Job: carry 630 A, and 25 kA for 1 s, from a 240 mm² stranded copper conductor to a bushing contact inside a closed rubber tee. The crimp is DIN 46235, die 28: bore 21.5 mm, barrel 29 mm outside.

Take the clamp hole's centre as datum, y along the hole and −x toward the cable. The bushing's flat contact lies at y +6. An M16 stud with 30 mm washers presses from the other side with 15.6 kN.

The lug is pushed in blind, along x. It first passes a round chamber, 40 mm at x −112 narrowing to 34 at x 0. A funnel then leads from x −45 to a rubber slot, 11.4 mm wide and centred on y 0, which begins at x −23. The slot must grip the lug. A 32 mm round throat about the y axis stops its end. A shoulder for the cable adapter stands at x −112; stay short of it. Quantity: 20,000 a year.

Copper ETP carries the current, and tin protects the contact faces. Turned and milled from 35 mm bar, over half the metal would become chips, so at 20,000 a year the lug is forged, then faced, drilled and tinned.

The palm is 12 mm thick: it meets the contact at y +6 and spreads the slot by 0.6 mm. It is 32 mm wide with a 16 mm end radius, so the throat stops it with the 17 mm hole on the stud's axis. Chamfers thin the nose to under 9 mm, so it finds the 11.4 mm slot. The edges carry 5° of forging draft.

A cone joins palm to barrel between x −27 and −42, inside the funnel. The barrel ends at x −105, 7 mm short of the shoulder before crimping, with a bore 53 mm deep. Its 297 mm² carries 2.1 A/mm², and 84 A/mm² in a fault, less than the conductor's 104.

Those 7 mm leave room for the crimp. Die 28 squeezes 297 + 240 = 537 mm² of copper into a hexagon 28 mm across corners, 509 mm², so 53 mm of barrel grows by up to 3 mm and ends near x −108, 4 mm short of the shoulder. With barrel and bore 5 mm longer, it would end about 1 mm past x −112.

CAD program (build123d, mm):

```python
"""Cable lug."""

from math import radians, tan
from build123d import *

PALM_W, PALM_T, PALM_L, PALM_HOLE, HOLE_CHAMFER, PALM_CHAMFER = 32, 12, 27, 17, 0.5, 2
STOCK, FORGED_R, DRAFT, DRILL_POINT = 1, 1.5, tan(radians(5)), 0.3
BARREL_D, BARREL_AT, LUG_L, BORE_D, BORE_L = 29, 42, 105, 21.5, 53  # crimping lengthens the barrel by up to 3


def palm_section(thickness):
    """Across the palm: flat faces, and edges drafted from the forging's parting."""
    edge = PALM_W / 2 - thickness / 2 * DRAFT
    with BuildSketch() as section:
        Polygon((0, -PALM_W / 2), (thickness / 2, -edge), (thickness / 2, edge), (0, PALM_W / 2), align=None)
        mirror(about=Plane.YZ)
    return section.sketch


def lug_forging():
    """The lug as forged, with stock on the palm's faces and the barrel's end."""
    end = -LUG_L - STOCK
    with BuildSketch() as section:
        add(palm_section(PALM_T + 2 * STOCK))
        fillet([v for v in section.vertices() if abs(v.X) > STOCK], FORGED_R)
    with BuildPart() as lug:
        with BuildSketch(Plane.YZ):
            add(section.sketch)
        extrude(amount=-BARREL_AT)
        with BuildSketch(Plane.YZ):
            add(section.sketch)
            split(bisect_by=Plane.XZ)
        round_end = revolve(axis=Axis.Y)
        add(Pos(-BARREL_AT, 0, 0) * round_end)
        with BuildSketch() as side:
            Polygon((-PALM_L, 0), (-PALM_L, PALM_T / 2), (-BARREL_AT, BARREL_D / 2),
                    (end, BARREL_D / 2), (end - BARREL_D / 2 * DRAFT, 0), align=None)
            fillet(side.vertices().group_by(Axis.Y)[-1], FORGED_R)
        revolve(axis=Axis.X)
    return lug.part


with BuildPart() as lug:
    add(lug_forging())
    with Locations(*[(-PALM_L, y, 0) for y in (PALM_T, -PALM_T)]):  # contact faces
        Box(LUG_L, PALM_T, LUG_L, align=(Align.MIN, Align.CENTER, Align.CENTER), mode=Mode.SUBTRACT)
    with BuildSketch(Plane.YZ.offset(-PALM_CHAMFER)):  # chamfers on the nose, which run out at its flanks
        Polygon((PALM_T / 2, PALM_W / 2), (PALM_T / 2, (PALM_W + PALM_T) / 2), (0, (PALM_W + PALM_T) / 2), align=None)
    nose = revolve(axis=Axis((-PALM_CHAMFER, 0, 0), (0, 1, 0)), revolution_arc=180, mode=Mode.SUBTRACT)
    mirror(nose, Plane.XZ, mode=Mode.SUBTRACT)
    split(bisect_by=Plane.YZ.offset(-LUG_L))
    with Locations(Plane.XZ.offset(PALM_T / 2), Plane.ZX.offset(PALM_T / 2)):
        CounterSinkHole(PALM_HOLE / 2, PALM_HOLE / 2 + HOLE_CHAMFER, counter_sink_angle=90)
    with BuildSketch(Plane((-LUG_L, 0, 0))):  # drilled bore, with a lead-in for the strands
        Polygon((0, 0), (BORE_L + DRILL_POINT * BORE_D, 0), (BORE_L, BORE_D / 2),
                (HOLE_CHAMFER, BORE_D / 2), (0, BORE_D / 2 + HOLE_CHAMFER), align=None)
    revolve(axis=Axis.X, mode=Mode.SUBTRACT)

result = lug.part
```
